At the end of each digit of an air-driven exercise glove, a bellows pushes against a snap-on cap, and this part ties that cap to the cloth. Take the bellows' axis as height zero, with y forward. The cloth lies at −12 and is soft enough to let a sole sink in by 0.2 mm. The cap's foot, 16 mm wide, stands at −11.1 from y = −2.5 to 8.5; on each side it has a latch 4 mm long, centred on y = 0, which reaches 8.5 mm from the middle and has its flat top at −8.2. The cap's rear wall is open over a width of 9.7 mm. The bellows' round head, 12.6 mm across, lies inside from y = −0.6 to 6.6 and needs support. Its thrust is 16.8 N forward, along the axis. When the glove opens the hand, suction pulls the head back with up to 9.2 N. The supply must cover 150,000 a year.

The thrust acts 12.2 mm above the sole and tries to tip the part over its front edge. If the rearmost stitch takes it all, it is pulled with 16.8 × 12.2 / 10.5 = about 20 N. That load decides the floor.

I mould a tray in PA6, which is tough enough for a snap: 18.4 × 13.4 mm and 6 mm high, with 0.05 mm of play round the cap's foot. A window in each side wall, 4.4 mm long, catches the latch, and a small screwdriver can push it back from outside.

Three pairs of 1.6 mm eyes in the floor take the stitches, like a button's. The cap's foot allows a floor of only 1.1 mm. Under the two rear stitches I raise it to 2.4 mm, which bears (2.4 / 1.1)² = 4.8 times the bending. This pad is 7.8 mm wide, so it passes through the opening in the cap's rear wall.

Suction tips the part the other way, and pulls the front stitch with 9.2 × 12.2 / 10.5 = about 11 N. There the floor stays at 1.1 mm. The stitch lies 1.65 mm from the front wall, so a strip as wide as its two eyes, 4.8 mm, is stressed to 11 × 1.65 / (4.8 × 1.1² / 6) = 19 N/mm². Moist PA6 yields at about 40, so the thin floor holds.

Two ribs, hollowed to the head's radius, form a saddle for the bellows.

The model, in build123d:

```python
"""Tip seat."""

from functools import cache
from math import radians, tan
from build123d import *

FINE_DRAFT = 0.6  # ribs and bores
LIFT = 12  # bellows' axis over the panel that carries its seat
NECK_D = 12.6
HEAD_FROM, HEAD_TO = -0.6, 6.6  # the bellows' blind head, from its rear to its front along y
CATCH_Z = -8.2
CATCH_PLAY = 0.1
FOOT_W, SHOULDER, SOLE_T = 18.4, 6, 1.1  # the tray: across its side walls, its height, and its floor's thickness
SADDLE_X, SADDLE_T = 4.3, 1.1  # two ribs on which the bellows' head lies
EYE_D, EYE_PITCH = 1.6, 3.2  # a sole is sewn on through moulded eyes, like a button
SEWN_W, SEWN_L, SEWN_T = 7.8, 8.2, 2.4  # a tip seat's floor is so thick from its rear wall to past the second stitch
BED = 0.2  # soles sink so far into the cloth
CAP_D = 16
CAP_L = 11
CAP_BACK = -2.5
CAP_CATCH_L = 4
CAP_CATCH_Y = 0


def turned(profile, axis="z"):
    """A profile of (radius, place) turned about z or y."""
    with BuildPart() as part:
        with BuildSketch(Plane.XZ if axis == "z" else Plane.XY):
            Polygon(*profile, align=None)
        revolve(axis=Axis.Z if axis == "z" else Axis.Y)
    return part.part


def rod(d, start, end, axis="z", draft=0):
    """A round post or pin, d across at its start, that narrows toward its end."""
    return turned([(0, start), (d / 2, start), (d / 2 - abs(end - start) * tan(radians(draft)), end), (0, end)], axis)


def raised(sketch, start, end, draft=FINE_DRAFT, axis="z"):
    """A sketch extruded from start to end along z or y, narrowing as it goes."""
    plane = Plane.XY.offset(start) if axis == "z" else Plane.XZ.offset(-start)
    ahead = Vector(0, 0, end - start) if axis == "z" else Vector(0, end - start, 0)
    with BuildPart() as part:
        for face in sketch.faces():
            face = plane * face
            extrude(face if face.normal_at().dot(ahead) > 0 else -face, abs(end - start), taper=draft)
    return part.part


def oblong(width, length, corner=0, at=(0, 0)):
    with BuildSketch() as sketch:
        with Locations(at):
            RectangleRounded(width, length, corner) if corner else Rectangle(width, length)
    return sketch.sketch


SOLE_Z = -LIFT - BED
CAP_Y = CAP_BACK + CAP_L / 2
SEAT_FLOOR, SEAT_TOP = SOLE_Z + SOLE_T, SOLE_Z + SHOULDER
TIP_SEAT_EYES = [(0, CAP_Y + side * (CAP_L / 2 - 1.6)) for side in (-1, 0, 1)]


def eyes(pairs, low, thickness):
    return [Pos(x + side * EYE_PITCH / 2, y) * rod(EYE_D, low, low + thickness) for x, y in pairs for side in (-1, 1)]


def tip_seat_room():
    return raised(oblong(CAP_D + CATCH_PLAY, CAP_L + CATCH_PLAY, at=(0, CAP_Y)), SEAT_FLOOR, SEAT_TOP, -FINE_DRAFT)


def tip_seat_window(side):
    """The cap's barb stands in it; a small screwdriver pushes it back from outside."""
    return raised(oblong(2, CAP_CATCH_L + 0.4, at=(side * (FOOT_W / 2 - 1), CAP_CATCH_Y)), CATCH_Z - 2, CATCH_Z + CATCH_PLAY / 2, 0)


@cache
def make_tip_seat():
    """A shallow tray for the tip cap, sewn to the flat cloth through the eyes in its floor, which is thick under the two rear stitches. The bellows' head lies on its saddle."""
    with BuildPart() as seat:
        add(raised(oblong(FOOT_W, CAP_L + FOOT_W - CAP_D, 1.5, (0, CAP_Y)), SEAT_TOP, SOLE_Z))
        add(tip_seat_room(), mode=Mode.SUBTRACT)
        for side in (-1, 1):
            add(tip_seat_window(side), mode=Mode.SUBTRACT)
            add(raised(oblong(SADDLE_T, HEAD_TO - HEAD_FROM - 2, at=(side * SADDLE_X, (HEAD_FROM + HEAD_TO) / 2)), SEAT_FLOOR, -NECK_D / 4))
        add(raised(oblong(SEWN_W, SEWN_L, at=(0, CAP_BACK - 0.5 + SEWN_L / 2)), SEAT_FLOOR, SOLE_Z + SEWN_T))
        add([rod(NECK_D, HEAD_FROM, HEAD_TO, "y"), *eyes(TIP_SEAT_EYES, SOLE_Z, SEWN_T)], mode=Mode.SUBTRACT)
    return seat.part


result = make_tip_seat()
```
